A small bottle of rinsing solvent hangs on the wall beside a dosing pump. The bracket holds the cup that the bottle stands in.

Datum: the cup's axis, 25 mm in front of the wall, at the height of the cup's underside.
- Cup: 34 mm in diameter, with an M3 thread in the centre of its base. Cup and full bottle weigh about 0.13 kg.
- The bottle's cap reaches 60 mm above the datum; hoses leave it upward.
- Two M3 screws come through the 2 mm wall from behind, 62 mm above the datum and 12 mm to either side.
- Side wall 25 mm to the right of the axis. A pump plate begins 74 mm above the datum.
- A hand may press the bottle down with 20 N.
- Xylene drips are likely.
- Make 250 a year.

Shelf and back are one L of 2 mm DC01: laser-cut, bent once and powder-coated black. The powder is epoxy, which stands xylene drips better than polyester does. With screws coming from behind the wall, the back needs its own threads, so it gets two M3 clinch nuts.

The L is 44 mm wide. That spans the nuts and the cup, and keeps 3 mm from the side wall. The back rises to 72 mm, 10 mm above the screws and 2 mm short of the pump plate. The shelf reaches 16 mm in front of the axis, 1 mm less than the cup's radius. A single 3.4 mm hole passes the cup's screw from below, so the fixing takes no room beside the cup.

The bottle's own weight is trifling. A hand pressing with 20 N bends the shelf at its root: 20 × 25 = 500 N mm over 44 × 2²/6 = 29 mm³, or 17 MPa. The sheet needs no gusset.

The part in CadQuery (millimetres):

```python
"""Bottle bracket, drawn in the whole machine's coordinates: the brief's datum lies at (366, 298, 414). X runs to the right, Y toward the wall, Z up."""

import cadquery as cq

SHEET = 2
RECESS_Y = 323
LUBE = (366, 298)
LUBE_SHELF = 414
WIDTH = 44
TOP = 486
CLEARANCE = 3.4
CLINCH = 4.2  # shank of the nut

# Sheet bent up from the shelf to the wall
front, bottom = LUBE[1] - 16, LUBE_SHELF - SHEET
bracket = (
    cq.Workplane("YZ", origin=(LUBE[0] - WIDTH / 2, 0, 0))
    .polyline([
        (front, bottom),
        (RECESS_Y, bottom),
        (RECESS_Y, TOP),
        (RECESS_Y - SHEET, TOP),
        (RECESS_Y - SHEET, LUBE_SHELF),
        (front, LUBE_SHELF),
    ])
    .close()
    .extrude(WIDTH)
    .edges(cq.selectors.NearestToPointSelector((LUBE[0], RECESS_Y - SHEET, LUBE_SHELF)))
    .fillet(SHEET)
    .edges(cq.selectors.NearestToPointSelector((LUBE[0], RECESS_Y, bottom)))
    .fillet(2 * SHEET)
)

# Holes for the clinch nuts that carry the thread in thin sheet
clinch_holes = (
    cq.Workplane("XZ", origin=(LUBE[0], RECESS_Y, 476))
    .rarray(24, 1, 2, 1)
    .circle(CLINCH / 2)
    .extrude(SHEET)
)

# Clearance hole for the cup's screw
cup_hole = (
    cq.Workplane("XY", origin=(*LUBE, bottom))
    .circle(CLEARANCE / 2)
    .extrude(SHEET)
)

result = bracket.cut(clinch_holes).cut(cup_hole)
```
